Three servos tilt and lift the swashplate of an unmanned helicopter. This lever turns a servo's rotation into the movement of a link.

- Servo shaft (datum: its shoulder, 12 mm across): a hexagon 8 mm across flats and 7.5 mm long, with an M5 thread in its end.
- The shaft swings 45° each way from level. The link's joint must then have moved at least 24 mm up or down.
- The link's ball is held by an M6 bolt parallel to the shaft.
- Torque: 8 N m in steady work, 14 N m at most, reversing all the time. Slack at the shaft would show up as loose blade pitch.
- It works in the open air under the rotor. 120 a year are needed.

24 mm of lift at 45° needs a radius of 24 / sin 45° = 34 mm, so that is the distance from shaft to link bolt. A longer arm would only cost force at the link, where 14 N m gives at least 14 / 0.034 = 412 N.

The arm is a flat bar 16 mm wide and 8 mm thick with round ends, milled from 7075-T6. Its broached hexagon, 7.98 to 7.99 mm across the flats, is a light press fit on a shaft of 8.00 mm. The arm is 0.5 mm thicker than the hexagon is long, so the end screw clamps it against the shaft's shoulder. The screw gets a washer 15 mm wide and 1 mm thick: an M5 head is only 8.5 to 9.5 mm wide, and the socket is 9.2 mm across its corners.

A socket that slips over the shaft is too loose. At 8.08 mm the arm can turn on the shaft by 1° each way, which moves the link by 0.6 mm. The clamp doesn't stop that: with 6 kN in the screw, a friction of 0.15 and a mean radius of 5.3 mm, its two faces hold at most 2 × 0.15 × 6000 × 0.0053 = 9.5 N m, not 14. The press fit leaves no slack. Warmed to 120 °C, the socket grows by about 0.02 mm, so the arm goes on without blows to the servo.

Beside the socket the section is weakest. Even if the full 9.2 mm across the corners is taken off its width, 14 N m gives only about 51 MPa in bending. The press fit adds a steady pull of at most 0.02 / 8 × 71,000 = 178 MPa round the socket. Under that pull 7075-T6 still bears about 160 × (1 − 178 / 570) = 110 MPa of constantly reversing stress, twice what the bending gives.

The far end is tapped M6 right through, with 5 mm of metal round the thread.

CAD program (CadQuery, mm):

```python
"""Servo arm."""

import math

import cadquery as cq

SERVO_ARM = 34
ARM_T = 8  # 0.5 more than the shaft's hexagon, so that the end screw and its 15 mm washer clamp the arm
ARM_HEXAGON = 7.985  # across the flats, 7.98 to 7.99: a light press fit on the shaft's 8.00


def make_servo_arm(length=SERVO_ARM, thread=6):
    return (
        cq.Workplane("XY")
        .moveTo(length / 2, 0)
        .slot2D(length + 16, 16)
        .moveTo(0, 0)
        .polygon(6, ARM_HEXAGON / math.cos(math.pi / 6))
        .moveTo(length, 0)
        .circle(thread / 2)  # tapped right through, drawn at the thread's outer diameter
        .extrude(ARM_T)
    )


result = make_servo_arm()
```
